Inside a coater's left wall, four things must share one rough-vacuum passage. Take x inward from the wall's inner face, and y back and z up from the valve's axis, in mm.

- Wall: 2 mm painted steel, with 27.6 mm holes at y 0 and y 64.
- Through those holes, from outside, screw a ball valve's nipple (y 0) and a service port (y 64), both G3/8. Each seals by an O-ring in its face, up to 25 mm across. Paint is no sealing face.
- Pump hose: a G3/8 adapter from the front, axis at x 32, seat at y -45.
- Vacuum switch: G1/8, from the back.
- Mounting: two M4 tapped posts on the wall, 6 mm in diameter and 12 long, at (y,z) (18,12.5) and (46,-12.5).
- Hatch frame on the wall: 2 mm thick, to y -21.
- The valve has an 8 mm bore.
- 30 a year.

Tees and nipples would join these four ports with several more threads to seal. One milled block of 6061-T6 has only the four joints it needs.

The block is 46 x 127 x 36 mm. A 15.25 mm bore runs along it at x 32, from the hose to the service port, and narrows to 8.8 mm for the switch. Two cross bores meet it from the wall. All are wider than the valve's 8 mm, so the block doesn't throttle the line, and over 5 mm of metal stays behind them.

Two 27 mm bosses stand 2.5 mm out toward the wall. They pass through the 2 mm wall and end 0.5 mm proud, so the O-rings press on machined metal.

The wall's posts sink into 8 mm pockets, and M4 screws reach them through the block, above and below the long bore. A rebate 3 mm deep, as far as y -19, clears the hatch frame.

CAD program (FreeCAD, mm):

```python
"""Manifold. Behind the left wall (x = 0): joins the ball valve (on y = 0), the service port, the vacuum switch and the turbo pump's hose"""

import FreeCAD as App
import Part
from FreeCAD import Vector

CLEAR = {2.5: 2.9, 3: 3.4, 4: 4.5, 5: 5.5, 6: 6.6, 8: 9, 10: 11}
G18 = 9.73
G18_CORE = 8.8
G38 = 16.66
G38_CORE = 15.25
CASE_W = 510
SHEET = 2
INNER_W = CASE_W - 2 * SHEET
VALVE_AT, SERVICE_PORT = (91, 91), (155, 91)
PORT_THREAD_L = 12
MANIFOLD = (46, 127, 36)
MANIFOLD_END = 45
MANIFOLD_REBATE = (3, 26)  # clears the hatch frame
PORT_BOSS = 27
PORT_PROUD = 0.5
PORT_FACE, MANIFOLD_PORTS = -SHEET - PORT_PROUD, (0, SERVICE_PORT[0] - VALVE_AT[0])
MANIFOLD_SCREWS, WELD_BOSS = [(18, 12.5), (46, -12.5)], (6, 12, 8)  # diameter, length, depth of its thread
SWITCH_THREAD_L = 8
HOSE_X = -INNER_W / 2 + 32
RIGHT = Vector(1, 0, 0)
LEFT = Vector(-1, 0, 0)
BACK = Vector(0, 1, 0)
FRONT = Vector(0, -1, 0)


def rod(d, length, at, along):
    return Part.makeCylinder(d / 2, length, Vector(*at), along)


width, length, height = MANIFOLD
bore_x, service = HOSE_X + INNER_W / 2, MANIFOLD_PORTS[1]

manifold = Part.makeBox(width, length, height, Vector(0, -MANIFOLD_END, -height / 2))
manifold = manifold.cut(Part.makeBox(*MANIFOLD_REBATE, height, Vector(0, -MANIFOLD_END, -height / 2)))
manifold = manifold.cut(rod(G38_CORE, MANIFOLD_END + service, (bore_x, -MANIFOLD_END, 0), BACK))
manifold = manifold.cut(rod(G38, PORT_THREAD_L, (bore_x, -MANIFOLD_END, 0), BACK))
for d, depth in ((G18, SWITCH_THREAD_L), (G18_CORE, length - MANIFOLD_END - service)):
    manifold = manifold.cut(rod(d, depth, (bore_x, length - MANIFOLD_END, 0), FRONT))
for y in MANIFOLD_PORTS:  # bosses through the wall, so that the fittings seal on machined metal
    manifold = manifold.fuse(rod(PORT_BOSS, -PORT_FACE, (0, y, 0), LEFT))
    manifold = manifold.cut(rod(G38, PORT_THREAD_L, (PORT_FACE, y, 0), RIGHT))
    manifold = manifold.cut(rod(G38_CORE, bore_x + 8, (0, y, 0), RIGHT))
for place in MANIFOLD_SCREWS:
    manifold = manifold.cut(rod(WELD_BOSS[0] + 2, WELD_BOSS[1] + 1, (0, *place), RIGHT))
    manifold = manifold.cut(rod(CLEAR[4], width, (0, *place), RIGHT))

result = manifold.removeSplitter()
Part.show(result)
```
